A lifting cable winds onto a round steel cam and needs a fixed point at its rim. The cam is two 1.9 mm dishes, back to back, with a rim radius of 182.5 mm. A radial slot, 11.4 mm wide, runs through both webs from 131 to 176 mm from the centre. The cable ends in a flat eye, 3 mm thick with an 8.4 mm hole, which lies square to the radius just outside the rim and is kept on by an M8 lock nut 9.2 mm high. From 9 mm beside the hole's centre, the eye's shank is bent 26° in towards the cam's groove, in line with the cable. The cable pulls along this shank with up to 690 N on every lift. The eye must come off when the cable is replaced. The cam is powder coated after welding, and 400 are needed a year.

A round stud lying in the slot can be welded to both dishes along its sides. I turn it from 11.1 mm S355 bar, which drops into the 11.4 mm slot. The thick part is 49 mm long and reaches from 137 to 186 mm from the cam's centre. About 39 mm of it lies in the slot for the welds, and its shoulder stands 3.5 mm outside the rim, so the eye clears the dishes.

The eye's shank points 26° inward, so the line of the pull crosses the stud's axis 5.9 mm beyond the shoulder, about 15.7 mm beyond the slot's end. The sideways part of the pull is 690 × cos 26° = 620 N: 620 × 15.7 = 9.7 N·m, or 72 MPa of bending in the stud.

Beyond the shoulder is an 8 mm end, 14 mm long, enough for eye and nut. Its first 2.5 mm are plain, with no relief groove, so that the eye bears mostly on a full neck and not on threads. The thread is masked for coating.

The model, in CadQuery:

```python
"""Anchor stud. z = 0 is its shoulder, 186 mm from the cam's centre; z points outward."""

import cadquery as cq

INCH = 25.4
STUD_D = 0.4375 * INCH
STUD_FROM = 137
STUD_TO = 186
STUD_THREAD = 14
d = STUD_D
length = STUD_TO - STUD_FROM
thread = STUD_THREAD
neck = 8
nose = (1, 1)

result = (
    cq.Workplane("XY")
    .circle(d / 2)
    .extrude(-length)
    .faces(">Z")
    .workplane()
    .circle(neck / 2)
    .extrude(thread)
    .faces(">Z")
    .edges()
    .chamfer(1)
    .faces("<Z")
    .edges()
    .chamfer(*nose)
)
```
